A flight controller of 54 x 40 mm and 56 g needs a seat at the centre of a drone's hub, right over a round service hatch 118 mm across. The seat has to come off when someone works on the circuit board below.

From the hatch's centre, with x to the right and y to the rear, four M3 studs come down at x = ±57.2 and y = ±33 mm, into posts under the deck round the hatch. The controller sticks on with damping tape, its sockets facing front and rear. Its leads rise through the hatch at about y = 47 and y = -48 mm and need room to bend. Two receivers stand on the deck, with their near edges at y = 61 and y = -59 mm.

Above the deck there are 19.5 mm to the canopy, and the controller itself takes 15. Yearly need: 150.

The seat is a flat bridge over the hatch. I laser-cut it from 1.5 mm 7075-T6, deburr it and anodise it. With a 15 mm controller on top that makes 16.5 mm of the 19.5 mm available, which leaves 3 mm for the tape and the canopy.

It is 130 mm long, so its ends reach past the 118 mm hatch and rest on the deck at the studs. It is only 80 mm wide. That leaves the hatch open from 40 to 59 mm at front and rear, where the leads come up and turn into the sockets.

Four 3.4 mm holes take the studs, with at least 5 mm of metal to the edge. The corners are rounded to 7 mm. There are no holes for the controller, as tape holds it. The plate weighs about 44 g.

The model, in CadQuery:

```python
"""Controller plate."""

import math
import cadquery as cq

CLEAR = {3: 3.4, 4: 4.5, 5: 5.5}  # clearance holes
POST_R = 66
POST_ANGLES = (30, 150, 210, 330)
TRAY_L, TRAY_W, TRAY_T = 130, 80, 1.5


def polar(r, angle):
    return r * math.cos(math.radians(angle)), r * math.sin(math.radians(angle))


POSTS = [polar(POST_R, a) for a in POST_ANGLES]

plate = (
    cq.Workplane("XY")
    .rect(TRAY_L, TRAY_W)
    .extrude(TRAY_T)
    .edges("|Z")
    .fillet(7)
    .cut(cq.Workplane("XY").pushPoints(POSTS).circle(CLEAR[3] / 2).extrude(TRAY_T))
)

result = plate
```
